- Carries a robot's forearm and turns it about its length, ±200°, at up to 420°/s.
- Datum: the front face of a crossed roller bearing's inner ring. Bore 80 mm, inner ring 124 mm outside, ten through holes for M5 on a 97 mm circle. Screws come from behind, through a ring gear.
- Forearm: a recess of 96 mm, its floor 60 mm ahead and its rim at 56 mm. Eight M6 threads on 58 mm; a 6 mm pin, 42 mm off the axis at the same angle as one of the threads, standing out 9 mm.
- A lip seal for a 100 mm shaft lies between 32 and 44 mm, and is pushed on from the front against its lip.
- A tube of 73.08 mm is pressed in from behind, to 10 mm ahead. Cables and a driver for the forearm's screws come through it.
- Peak torque 280 N m.
- 3,000 a year.

Torque hardly stresses this part: a tube of 100 by 73 mm sees 280,000 / 140,600 = 2 MPa. The fits decide the shape. C45 is turned, and the seal's track is induction-hardened and then ground. Turning and grinding alone would leave the track too soft: C45 has about 200 HB, and a lip seal needs 45 HRC, some 420 HB, or the lip wears a groove and grease leaks out. So the track gets 45 HRC or more, at least 1 mm deep, from 30 to 46 mm ahead of the datum. That covers the seal with 2 mm to spare at each end.

A 79.98 mm spigot, 8 mm long, centres the bearing. The flange in front is 114 mm across, so it stays on the inner ring. It is 16 mm thick for ten M5 threads, 11 mm deep. At 6 kN each they grip 10 × 6,000 × 0.15 × 0.0485 = 436 N m.

The 73 mm bore ends in a 9 mm wall with eight screw holes and a 42 mm opening for the cables. Eight M6 at 9 kN grip 313 N m there. The pin's hole sits in the thick rim outside the bore.

From the 95.96 mm pilot a cone of 25° rises to the seal's track, so the lip isn't turned over when it is pushed on.

The model, in FreeCAD:

```python
"""J4 spindle."""

import math
import FreeCAD as App
import Part
from FreeCAD import Vector

PITCH = {3: 0.5, 4: 0.7, 5: 0.8, 6: 1, 8: 1.25, 10: 1.5, 12: 1.75, 16: 2}
CLEAR = {3: 3.4, 4: 4.5, 5: 5.5, 6: 6.6, 8: 9, 10: 11, 12: 13.5, 16: 18}
PLAY = 0.04
DRIVE_PIN = 6
DRIVE_PIN_OUT = 9
ROLL_BEARING_BORE = 80
ROLL_INNER_CIRCLE = 97
ROLL_SEAL_BORE = 100
CONE_ANGLE = 25
FOREARM_START = 292
ROLL_SEAT = 236
SPINDLE_BORE = 73
SPINDLE_CIRCLE = 58
FLIP = App.Placement(Vector(0, 0, 0), App.Rotation(Vector(1, 0, 0), 180))


def pos(x, y, z=0):
    return App.Placement(Vector(x, y, z), App.Rotation())


def lift(z):
    return pos(0, 0, z)


def polar(r, angle):
    return r * math.cos(math.radians(angle)), r * math.sin(math.radians(angle))


def circle_of(place, d, count, start=0):
    return [place * pos(*polar(d / 2, start + 360 * k / count)) for k in range(count)]


def revolved(points):
    """A profile (r, z) turned about z."""
    corners = [Vector(r, 0, z) for r, z in points]
    section = Part.Face(Part.makePolygon(corners + corners[:1]))
    body = section.revolve(Vector(0, 0, 0), Vector(0, 0, 1), 360)
    if body.Volume < 0:
        body.reverse()
    return body


def flank(start, steps, way, lead, cone=None):
    """The points (r, z) along the outside (way 1) or the bore (way -1), with a lead-in on each edge that stands out."""
    points = []
    for k, (d, end) in enumerate(steps):
        for z, beside, along in ((start, k - 1, 1), (end, k + 1, -1)):
            edge = beside in (-1, len(steps)) or way * (d - steps[beside][0]) > 2 * lead
            tip, long = d / 2 - way * lead, lead
            if cone and z == cone[1]:
                tip, long = cone[0] / 2, (d - cone[0]) / 2 / math.tan(math.radians(CONE_ANGLE))
            points += [(tip, z), (d / 2, z + along * long)][::along] if edge else [(d / 2, z)]
        start = end
    return list(dict.fromkeys(points))


def turned(start, outside, inside, cone=None, lead=0.3):
    return revolved(flank(start, outside, 1, lead, cone) + flank(start, inside, -1, lead)[::-1])


def cutter(places, size, low, d, end):
    """A hole down to low, over a drilled hole of diameter d down to end, at each place."""
    r = size / 2
    step = [(d / 2, low), (r, low)] if d < size else []
    tool = revolved([(0, end - d / 2 * math.tan(math.radians(20))), (d / 2, end), *step, (r, 0), (0, 0)])
    return [tool.transformed(place.toMatrix()) for place in places]


def drilled(places, d, deep):
    return cutter(places, d, -deep, d, -deep)


def reamed(places, d, deep):
    return cutter(places, d, -deep, round(d - 0.2, 1), -deep - 1)


def tapped(places, m, deep):
    pitch = PITCH[m]
    return cutter(places, m, -deep, round(m - pitch, 2), -deep - 2 * pitch)


SPINDLE_END = FOREARM_START + 4 - ROLL_SEAT
SPINDLE_PILOT, SPINDLE_STEP = ROLL_SEAL_BORE - 4 - PLAY, SPINDLE_END - 5
# The seal's track is induction-hardened to 45 HRC or more from z = 30 to 46, and then ground
blank = turned(
    -8,
    [(ROLL_BEARING_BORE - 0.02, 0), (114, 16), (ROLL_SEAL_BORE, SPINDLE_STEP), (SPINDLE_PILOT, SPINDLE_END)],
    [(SPINDLE_BORE, SPINDLE_END - 9), (42, SPINDLE_END)],
    cone=(SPINDLE_PILOT, SPINDLE_STEP),
)
RING_GEAR_HOLES = circle_of(FLIP, ROLL_INNER_CIRCLE, 10)
FOREARM_PIN = pos(42, 0)
cuts = tapped(RING_GEAR_HOLES, 5, 11)
cuts += drilled(circle_of(lift(SPINDLE_END), SPINDLE_CIRCLE, 8), CLEAR[6], 10)
cuts += reamed([lift(SPINDLE_END) * FOREARM_PIN], DRIVE_PIN + 0.02, DRIVE_PIN_OUT + 0.5)

result = blank.cut(cuts)
Part.show(result)
```
